Up to eight pallets travel past a robot arm on this turntable, in steps of 45°.
- Drive: an indexer flange 56 mm across that enters the table by 2 mm, with six M4 threads on a 44 mm circle.
- Pallets: 98 x 66 mm with 14 mm corner radii, their length lying along the radius. They must not touch each other.
- Each pallet rests on a 10 mm thick nest, held by one M6 screw at the pallet's centre. A 6 mm pin 21 mm inward and an 8 mm pin 21 mm outward pass through the nest. The pins are 20 mm long, stand 4 mm above the nest and must be replaceable.
- An inductive sensor looks up from below, 106 mm from the axis, and must notice each step.
- The rim of a waiting gear comes to 171 mm from the axis.
- Peak torque 16 N m; low inertia wanted. 60 a year.

The pallets fix the station radius. At 119 mm their rounded inner corners pass with 1.2 mm between them; 1 mm less would leave about 0.4 mm. The table itself can be smaller than the pallets' sweep, so I stop at 296 mm across.

It is milled from 15 mm tooling plate in 6061, which is flat as bought. Eight windows between the stations take out about 0.6 kg of 2.8 kg. They lie between 66 and 122 mm from the axis, so the sensor at 106 mm sees metal at rest and a gap in each step.

The pins are pressed 6 mm into the table, since 4 mm stands proud and 10 mm is in the nest. Each bore stops on a shoulder, and a 3.4 mm hole behind it lets a worn pin be driven out. The flange sits in a 56 mm recess, 2 mm deep, and the M4 heads are sunk 5 mm. There are also a ring of eight 5.5 mm holes and one in the middle.

CAD program (FreeCAD, mm):

```python
"""Dial."""

import math
import FreeCAD as App
import Part
from FreeCAD import Vector

CENTRE = ((0, 0),)
CLEARANCE = {3: 3.4, 4: 4.5}  # ISO 273
COUNTERBORE = {4: 8}  # for ISO 4762
TIGHT = 0.02
DIAL_D = 296
DIAL_T = 15
STATIONS = 8
STATION_R = 119
DIAL_PCD = 44
NEST_T, NEST_PINS, DOWEL_L, PIN_PROUD = 10, {6: -21, 8: 21}, 20, 4  # diameter: x; the unlike pins let a pallet seat one way only


def polar(radius, angle):
    return radius * math.cos(math.radians(angle)), radius * math.sin(math.radians(angle))


def ring(diameter, count, start=0):
    """The points of a bolt circle."""
    return [polar(diameter / 2, start + 360 * k / count) for k in range(count)]


def bore(d, z0, z1, points=CENTRE):
    """Cylinders from z0 to z1."""
    return [Part.makeCylinder(d / 2, abs(z1 - z0), Vector(x, y, min(z0, z1))) for x, y in points]


def seat(d, mouth, floor, lead=0.5):
    """A fitting bore with a lead-in chamfer at its mouth."""
    inward = Vector(0, 0, -1 if floor < mouth else 1)
    return bore(d, mouth, floor) + [Part.makeCone(d / 2 + lead, d / 2, lead, Vector(0, 0, mouth), inward)]


def counterbored(size, top, head_seat, bottom, points=CENTRE):
    """Clearance holes with a sunk seat for a cap screw."""
    return bore(COUNTERBORE[size], top, head_seat, points) + clearance(size, head_seat, bottom, points)


def pin_seat(d, face, depth, points=CENTRE):
    """A dowel's press bore, with a shoulder to stop on and a hole to drive it out by."""
    return bore(d - TIGHT, face, face - depth, points) + clearance(3, face - depth, face - depth - DOWEL_L, points)


def clearance(size, z0, z1, points=CENTRE):
    return bore(CLEARANCE[size], z0, z1, points)


def prism(corners, radius, z0, z1):
    """An extruded outline with rounded corners."""
    points = [Vector(x, y, z0) for x, y in corners]
    solid = Part.Face(Part.makePolygon(points + points[:1])).extrude(Vector(0, 0, z1 - z0))
    upright = [e for e in solid.Edges if abs(e.CenterOfMass.z - (z0 + z1) / 2) < 0.01]
    return solid.makeFillet(radius, upright)


def pallet_pin_seats(face, under=0):
    """The bores of the pallets' pins, in a face that lies so far under the pallets."""
    cuts = []
    for d, x in NEST_PINS.items():
        cuts += pin_seat(d, face, DOWEL_L - PIN_PROUD - under, ring(2 * (STATION_R + x), STATIONS))
    return cuts


dial = Part.makeCylinder(DIAL_D / 2, DIAL_T)
cuts = seat(56, 0, 2)  # on the indexer's flange
cuts += counterbored(4, DIAL_T, DIAL_T - 5, 0, ring(DIAL_PCD, 6))
cuts += bore(5.5, 0, DIAL_T, ring(76, STATIONS) + [(0, 0)])
cuts += bore(6, 0, DIAL_T, ring(2 * STATION_R, STATIONS))
cuts += pallet_pin_seats(DIAL_T, NEST_T)

window = prism([(66, -8), (122, -26), (122, 26), (66, 8)], 6, 0, DIAL_T)
for k in range(STATIONS):
    between = 360 * k / STATIONS + 180 / STATIONS
    cuts.append(window.rotated(Vector(0, 0, 0), Vector(0, 0, 1), between))

result = dial.cut(cuts).removeSplitter()
Part.show(result)
```
